- Plate between the gears and the rear snap mechanism of a motorised transfer switch. It lines up six shafts.
- Datum: main shaft axis, x right, y up, in mm.
- Bushes with barrels 2.66 long. Main shaft: 20.04 outside, at (0,0). The rest are 12.04 outside. Gears: (40.40,−2.83), (49.47,−39.21), (25.23,−56.19). Crank: (35,−29). Spring anchor: (35,83).
- Four posts with 8.47 spigots hold the plate from both faces, at x −20 and 62.5, y 86 and −76.
- The crank's 8 mm pin reaches into the plate on a 56 radius about the crank. It must stop 26° to each side of straight up.
- A wiring grommet needs a 12 mm hole at (−11,63).
- Room: x −33.3 to 76, y −92.3 to 102.3.
- Load: in a motor jam 2.7 kN at the main bush and 2.6 at the crank's; 0.9 at the anchor's.
- Cabinet air to 50 °C. 1,500 a year.

The plate has to hold six bushes in line with the plates before and behind it, and stop the crank. I laser-cut it from 2.66 mm S235, which matches the bushes' barrels. It stays flat, because the posts clamp it from both sides and it needs no tabs of its own.

The bush seats (20 and 12 mm) and the four 8.5 mm post holes are reamed. The spigots then have 0.03 mm of play, and the same holes that locate the plate also line up the shafts. These bores are masked when the plate is zinc plated.

The crank's stop is a curved slot, 8.5 mm wide on a 56 mm radius. Its round ends catch the 8 mm pin at 26° each way, so no separate stop is needed.

In a jam the crank's seat bears 2,600 N / (12 x 2.66 mm) = 81 N/mm², which is low for this steel. The narrowest web, between the crank's seat and a gear's seat, is 5.7 mm.

The outline is 108.7 x 194 mm and leaves 0.3 mm at each side wall.

CAD program (CadQuery, mm):

```python
"""Rear partition. x runs right and y up, but the main shaft's axis is at (281, -5), not at the origin."""

from math import cos, degrees, radians, sin
import cadquery as cq


def polar(r, angle, about=(0, 0), aside=0):
    a = radians(angle)
    return about[0] + r * cos(a) - aside * sin(a), about[1] + r * sin(a) + aside * cos(a)


PLATE = 2.66
SLIP = 0.3
LOOSE = 0.5
DECK_RIGHT = 245
BAY_LEFT = DECK_RIGHT + PLATE
BAY_RIGHT = 357
TAB_WIDTH = 18
SIDE_TAB_V = 88
PILLARS = [(x, v) for x in (261, 343.5) for v in (-81, 81)]
PILLAR_SPIGOT_D = 8.5  # they line the plates up, in holes reamed with the bushes' seats
SHAFT_X = 281
SHAFT_V = -5
SHAFT = (SHAFT_X, SHAFT_V)
MAIN_BUSH_SEAT = 20
SMALL_BUSH_SEAT = 12
CRANK = (35, -29)
CRANK_ARM = 56
CRANK_SWING = 26
PIN = 8
STRUT = 56
ANCHOR = (CRANK[0], CRANK[1] + CRANK_ARM + STRUT)
FAST = (0.8, 12, 62)  # module, pinion, wheel
SLOW = (1, 12, 63)
FINAL = (1.5, 12, 42)
STAGES = [FAST, SLOW, FINAL]
CENTRES = [module * (pinion + wheel) / 2 for module, pinion, wheel in STAGES]
MESH_WAYS = [215, -76, -4]  # from each wheel to its pinion
SLOW_AT = polar(CENTRES[2], MESH_WAYS[2], SHAFT)
FAST_AT = polar(CENTRES[1], MESH_WAYS[1], SLOW_AT)
MOTOR_AT = polar(CENTRES[0], MESH_WAYS[0], FAST_AT)
GROMMET_HOLE, WIRE_WAY = 12, (270, 58)  # through the cross plates


def pin_slot(plate, centre, way, swing):
    """A curved slot that stops the crank pin so many degrees to each side of that way."""
    swing -= degrees(LOOSE / 2 / CRANK_ARM)
    r = (PIN + LOOSE) / 2
    inner, outer = CRANK_ARM - r, CRANK_ARM + r
    start, end = way - swing, way + swing
    return (
        plate.moveTo(*polar(outer, start, centre))
        .threePointArc(polar(outer, way, centre), polar(outer, end, centre))
        .threePointArc(polar(CRANK_ARM, end, centre, r), polar(inner, end, centre))
        .threePointArc(polar(inner, way, centre), polar(inner, start, centre))
        .threePointArc(polar(CRANK_ARM, start, centre, -r), polar(outer, start, centre))
        .close()
        .cutBlind(PLATE)
    )


def in_mechanism(place):
    """Where a place of the rear snap mechanism, taken from the main shaft, lies on this plate."""
    return SHAFT_X + place[0], SHAFT_V + place[1]


part = (
    cq.Workplane("XY")
    .moveTo((BAY_LEFT + BAY_RIGHT) / 2, 0)
    .rect(BAY_RIGHT - BAY_LEFT - 2 * SLIP, 2 * SIDE_TAB_V + TAB_WIDTH)
    .extrude(PLATE)
)
for d, places in [
    (MAIN_BUSH_SEAT, [SHAFT]),
    (SMALL_BUSH_SEAT, [in_mechanism(CRANK), in_mechanism(ANCHOR)]),
    (PILLAR_SPIGOT_D, PILLARS),
    (GROMMET_HOLE, [WIRE_WAY]),
    (SMALL_BUSH_SEAT, [SLOW_AT, FAST_AT, MOTOR_AT]),
]:
    part = part.pushPoints(places).circle(d / 2).cutBlind(PLATE)

result = pin_slot(part, in_mechanism(CRANK), 90, CRANK_SWING)
```
